In the inlet of an oil-sealed vacuum pump, a hollow 16 mm ball weighing 0.9 g has to rise on oil that floods back after a power cut and shut the line; design the piece that carries and guides this ball and supports the seat above it. It goes from above into a vertical steel bore of 22 mm, down to the step where the bore narrows to 20 mm, and must stay put there; 22 mm above that step it holds up a flat rubber ring with a 13 mm hole, and the ball must rise at least 6 mm to seal on the hole's lower edge. Gas drawn down past the resting ball needs at least the area of that hole, 133 mm², in vacuum, water vapour and mineral oil at 5 to 80 °C, and we need 5,000 pieces a year.

The ball needs a floor and a guide that hardly block the gas, so the cage is three radial fins, 1.8 mm thick, joined at the centre. It is injection moulded in acetal, which takes up little water or oil and so keeps its clearance to the ball.

The floor is 3 mm high. A ball on the seat has its underside 22 - 4.7 - 8 = 9.3 mm above the step, so it can drop 6.3 mm.

Three legs rise 19 mm from the floor and bring their tips to the rubber ring at 22 mm. They clear the ball by 0.3 mm a side at the floor and 0.5 mm at the tips. Beside the ball the bore leaves 179 mm², less 13 for the legs: 166 mm², more than the 133 required.

The fins lie on a 22.08 mm circle at the floor, a light press in the bore. Above it the legs taper by 0.6° to leave the mould, so only the floor and about the lowest 4 mm of the legs grip.

The model, in FreeCAD:

```python
"""Float cage. Three fins that carry and guide the ball, with their legs along -z

Drawn upside down: z = 0 is the face that the ball rests on, and the step in the bore lies at z = 3.
"""

import math

import FreeCAD as App
import Part
from FreeCAD import Vector

COLLAR_T = 4
INLET_TOP = 235
CLIP_DEPTH = 2.5
CLIP_T = 1
SCREEN_T = 1.5
FLOAT_D = 16
FLOAT_ROOM = 22
FLOAT_DEPTH = 31
CAGE_FIN = 1.8
CAGE_FLOOR = 3
SEAT_Z = INLET_TOP - CLIP_DEPTH - CLIP_T - SCREEN_T - COLLAR_T
CAGE_Z = INLET_TOP - FLOAT_DEPTH + CAGE_FLOOR


def star(z, inset=0):
    """Outline of the three fins at height z, moved inwards by inset"""
    radius = FLOAT_ROOM / 2 + 0.04 - inset
    half = CAGE_FIN / 2 - inset
    tip = math.sqrt(radius**2 - half**2)
    root = half / math.tan(math.radians(60))
    edges = []
    for angle in (90, 210, 330):
        turn = App.Rotation(Vector(0, 0, 1), angle)
        a, b, c, d, e = [
            turn.multVec(Vector(x, y, z))
            for x, y in ((root, -half), (tip, -half), (radius, 0), (tip, half), (root, half))
        ]
        edges += [
            Part.LineSegment(a, b).toShape(),
            Part.Arc(b, c, d).toShape(),
            Part.LineSegment(d, e).toShape(),
        ]
    return Part.Wire(edges)


legs, r = SEAT_Z - CAGE_Z, FLOAT_D / 2 + 0.3
cage = Part.Face(star(0)).extrude(Vector(0, 0, CAGE_FLOOR))
taper = legs * math.tan(math.radians(0.6))
cage = cage.fuse(Part.makeLoft([star(0), star(-legs, taper)], True, True))
cage = cage.cut(Part.makeCone(r + 0.2, r, legs, Vector(0, 0, -legs)))

result = cage.removeSplitter()
Part.show(result)
```
